This catch holds a drawn bowstring and lets it go. Datum: its 6 mm pivot pin; x toward the bow, y toward the string, z along the pin, mm.

- The string crosses at x 12, y 12, parallel to the pin, and pulls with 222 N along +x. On it sit an arrow nock and two knots, together 13 high; the catch may only touch the string above and below them.
- A spring-loaded latch pin, 7.96 in diameter, lies along x at y 8.05 with its tip at x −57. It blocks the catch and draws back 8 to free it.
- Shut, the catch rests on a wall at y −4, x −52 to −14. Freed, the string throws it through 90° against a buffer at x 4, y 37.
- It is shut by hand, without power, and must push the latch back itself.

The housing is 26.4 high and leaves 64 behind the pivot. It must not fray the string. Two a year.

The catch sees shock and sliding wear on small faces, so it is 42CrMo4, milled, hardened to 48 HRC and tumbled smooth. The pivot bore is ground to 6.05 mm after hardening.

Two prongs, 6 × 6 mm and 14 mm apart, stand in front of the string and clear the knots by 0.5 mm each. Radii of 2.5 mm spare the string along the prongs, and 0.5 mm blends ease the roots. The string slips over the tips at every shot, so these are milled round to 2 mm on all sides before hardening. Rounded only from front to back, they would meet the prongs' sides in sharp edges, which tumbling only breaks. Each prong takes 111 N, 4 mm above its root: 444 / 25 mm³ = 18 MPa.

The tail reaches back 62 mm, so it lies 5 mm under the latch. The latch passes over it with only 8.05 − 3.98 − 4 = 0.07 mm to spare. Hardening can warp the tail by more than that, and the latch then can't spring home. So the last 10 mm of the tail's top is ground after hardening until the latch slides freely over it with the catch on its wall; 0.1 mm lower does no harm. With the string 12 mm from the pivot and the latch about 59 mm away, the latch sees only 222 × 12 / 59 = 45 N and can be drawn with little force. A ramp on the tail's end pushes the latch back as the catch is shut.

The model, in build123d:

```python
"""Finger. Two prongs, rounded for the string's sake, with the arrow's nock and both nocking points between them.
The ramp at the tail's end pushes the sear back as the finger is shut.
The last 10 of the tail's top is ground after hardening, until the sear slides freely over it."""

import math
from build123d import *

UP = (0, 0, 1)
FORE = (1, 0, 0)
LEFT = (0, 1, 0)
HERE = Location()
CUT = Mode.SUBTRACT


def both(half, middle=0):
    return [middle - half, middle + half]


FINGER_HALF = 13
FINGER_TAIL = 62
FINGER_BORE = 6.05
FINGER_BLEND = 0.5  # at the roots of its prongs


def outline(points):
    """A face in XY through corners (x, y) or (x, y, radius)."""
    corners = []
    for k, p in enumerate(points):
        here = Vector(*p[:2])
        if len(p) < 3 or not p[2]:
            corners.append((here, None, here))
            continue
        back, on = ((Vector(*points[j % len(points)][:2]) - here).normalized() for j in (k - 1, k + 1))
        half = math.acos(back.dot(on)) / 2
        run = p[2] / math.tan(half)
        corners.append((here + back * run, here + (back + on).normalized() * (p[2] / math.sin(half) - p[2]), here + on * run))
    edges = []
    for (start, middle, end), following in zip(corners, corners[1:] + corners[:1]):
        if middle is not None:
            edges.append(Edge.make_three_point_arc(start, middle, end))
        if (following[0] - end).length > 1e-6:
            edges.append(Edge.make_line(end, following[0]))
    return Face(Wire(edges))


def rectangle(x0, x1, y0, y1, radius=0):
    return [(x0, y0, radius), (x1, y0, radius), (x1, y1, radius), (x0, y1, radius)]


def prism(axis, points, start, end, mode=Mode.ADD, at=HERE):
    """Extrudes an outline, or a list of them, along x (y, z), y (x, z) or z (x, y)."""
    plane, way = {"x": (Plane.YZ, FORE), "y": (Plane.XZ, LEFT), "z": (Plane.XY, UP)}[axis]
    faces = [outline(p) for p in (points if isinstance(points[0], list) else [points])]
    extrude([f.moved(at * Pos(Vector(way) * start) * plane.location) for f in faces], end - start, dir=Axis((0, 0, 0), way).located(at).direction, mode=mode)


def block(x0, x1, y0, y1, z0, z1, mode=Mode.ADD, at=HERE):
    with Locations(at * Pos(min(x0, x1), min(y0, y1), min(z0, z1))):
        Box(abs(x1 - x0), abs(y1 - y0), abs(z1 - z0), align=Align.MIN, mode=mode)


def rounds(points, way, d, length, mode=Mode.ADD):
    with Locations(*(Plane(p, z_dir=way).location for p in (points if isinstance(points, list) else [points]))):
        Cylinder(d / 2, length, align=(Align.CENTER, Align.CENTER, Align.MIN), mode=mode)


def holes(points, way, d, depth):
    rounds(points, way, d, depth, CUT)


bore = FINGER_BORE
blend = FINGER_BLEND

prong, root, tip = (14, 20), 8, 19
with BuildPart() as waste:
    block(-10, 30, root, 30, -20, 20)
    prism("y", [rectangle(*prong, *both(3, z), 2.5) for z in both(FINGER_HALF - 3)], root, 30, CUT)
    if blend:
        fillet([e for wire in waste.faces().sort_by(Axis.Y)[0].inner_wires() for e in wire.edges()], blend)
with BuildPart() as p:
    prism("z", [(-FINGER_TAIL, 3), (6 - FINGER_TAIL, -4, 1), (-11, -4, 5), (-5, -8, 5), (14, -8, 6), (prong[1], 0, 8), (prong[1], tip), (prong[0], tip), (prong[0], root + 1), (prong[0] - 1, root), (-4, root, 6), (-12, 4, 6), (-FINGER_TAIL, 4, 0.5)], *both(FINGER_HALF))
    add(waste.part, mode=CUT)
    fillet(p.edges().group_by(Axis.Y)[-1], 2)  # all round the prongs' tips, where the string slips off
    holes((0, 0, -FINGER_HALF), UP, bore, 2 * FINGER_HALF)

result = p.part
```
